Three pivots of a robot arm end in a slotted nut that stands proud of a machined iron face. Each needs a cover against dust and snagged sleeves. One design must suit all three; 600 a year.

- Datum: the iron face, centred on the pin.
- The nut is 60 mm across. At the worst pivot, the pin's end reaches 21.5 above the face.
- The smallest of the three faces is 108 across.
- Each face has four M6 threads on an 84 circle.
- No load beyond a knock; it comes off when the pivot is serviced.
- Nothing may protrude that could catch a cable.

The tallest pin end sets the depth: a 22 bore clears it by 0.5, and with a 2 top the cap is 24 high. The bore is 68, so the 60 nut has 4 all round.

The outside is 104, inside the smallest face. That leaves a ring 18 wide, with the 84 screw circle near its middle. Four countersunk M6 screws pass through the full height and finish flush, and the top edge is bevelled, so nothing catches.

The cap carries no load, so aluminium will do. It cuts quickly, which matters because the bore removes much of the blank. A slice of bar is turned and drilled in a jig, then painted. A moulding or pressing would need its own tool, which 600 a year hardly repay.

The part in FreeCAD (millimetres):

```python
"""Nut cap."""

import FreeCAD as App
import Part
from FreeCAD import Vector

M6_CLEAR, M6_SINK = 6.6, 13.5
PIN_HEAD_D = 104
PIN_SCREWS, PIN_SCREW_CIRCLE = 4, 84
NUT_CAP_HEIGHT = 24
NUT_CAP_BORE = 68
NUT_CAP_TOP = 2


def ring(shape, circle, count, first=0, z=0):
    placed = shape.translated(Vector(circle / 2, 0, z))
    return [placed.rotated(Vector(0, 0, 0), Vector(0, 0, 1), first + 360 * k / count) for k in range(count)]


def hole(d, depth, sink):
    """A countersunk hole, drilled along -z of its place."""
    sink_depth = (sink - d) / 2
    drill = Part.makeCylinder(d / 2, depth, Vector(0, 0, -depth))
    mouth = Part.makeCone(d / 2, sink / 2, sink_depth, Vector(0, 0, -sink_depth))
    return drill.fuse(mouth)


part = Part.makeCylinder(PIN_HEAD_D / 2, NUT_CAP_HEIGHT)
top_edge = [e for e in part.Edges if abs(e.CenterOfMass.z - NUT_CAP_HEIGHT) < 1e-6]
part = part.makeChamfer(1.5, top_edge)
part = part.cut(Part.makeCylinder(NUT_CAP_BORE / 2, NUT_CAP_HEIGHT - NUT_CAP_TOP))

holes = ring(hole(M6_CLEAR, NUT_CAP_HEIGHT, M6_SINK), PIN_SCREW_CIRCLE, PIN_SCREWS, 45, NUT_CAP_HEIGHT)
result = part.cut(holes).removeSplitter()
Part.show(result)
```
